At the back of an outdoor robot's body, a cover has to carry the cooling fan and the controls. The frame behind it is 284 mm wide, with upright slots 132 mm either side of the centreline, and the cover reaches 455 mm up from the floor's underside. An 80 mm fan, with screws on a 71.5 mm square and a 76.4 mm air passage, sits inside on the centreline at 330 mm height. A filter outside clips off for cleaning, and fingers must not reach the blades then. Seen from outside, a charge socket with an M20 thread is 85 mm to the left at 330 mm, an M16 push button is below it at 270 mm, and a 22 mm key switch is 85 mm to the right at 330 mm. Expect rain, and ten robots a year.

One flat laser-cut sheet can be cover, fan guard and switch plate together. I take 5052, 3.04 mm thick, powder coated black, 283.4 mm wide, with eight screws into the frame's uprights.

For the fan, a full round opening would pass the most air but expose the blades whenever the filter is off. Instead I cut nine slots, 4 mm high and 8 mm apart, inside the fan's circle. Fingers stay out, and about 47 % of the circle remains open. A separate wire guard would be one more piece to fit.

The controls get round holes of 20.3, 16.3 and 22.3 mm, just over their threads, so their sealing rings have a full seat. They stand clear of the fan and its filter, with the key and the charge socket on opposite sides.

CAD program (build123d, mm):

```python
"""Rear panel, seen from outside: x to the right, y up. y = 0 is the ground, 140 below the floor's underside."""

import math
from build123d import *

def grid(spans):
    return [(a * spans[0] / 2, b * spans[1] / 2) for a in (-1, 1) for b in (-1, 1)]


SHEET = 3.04
PLATE = 4.76
CLEAR = {3: 3.4, 4: 4.5, 5: 5.5, 6: 6.6, 8: 9}  # clearance holes
BAR = 20
FRAME_W = 284
FRAME_H = 450
FLOOR_Z = 140
FRAME_Z = FLOOR_Z + PLATE
FRAME_TOP = FRAME_Z + FRAME_H
POST_Y = (FRAME_W - BAR) / 2
TIE_Z = 327
END_SCREWS = [(s * POST_Y, z) for s in (-1, 1) for z in (177, 269, TIE_Z, 550)]
FAN_Z = 470
FAN_SPAN = 71.5
FAN_BORE = 76.4
SOCKET_AT, RESET_AT, RELEASE_AT = (-85, 470), (-85, 410), (85, 470)
CUT = Mode.SUBTRACT


def holes(d, places):
    """Round holes in the sketch that is open."""
    with Locations(*places):
        Circle(d / 2, mode=CUT)


def end_blank():
    with BuildSketch() as blank:
        with Locations((0, (FLOOR_Z + FRAME_TOP) / 2)):
            RectangleRounded(FRAME_W - 0.6, FRAME_TOP - FLOOR_Z, 1)
        holes(CLEAR[5], END_SCREWS)
    return blank.sketch


with BuildPart() as panel:
    with BuildSketch():
        add(end_blank())
        holes(20.3, [SOCKET_AT])
        holes(16.3, [RESET_AT])
        holes(22.3, [RELEASE_AT])  # IEC 60947-5-1 panel hole
        with Locations((0, FAN_Z)):
            holes(CLEAR[4], grid((FAN_SPAN, FAN_SPAN)))
            for y in range(-32, 33, 8):
                with Locations((0, y)):
                    SlotOverall(2 * round(math.sqrt((FAN_BORE / 2) ** 2 - y * y)) - 2, 4, mode=CUT)
    extrude(amount=SHEET)

result = panel.part
```
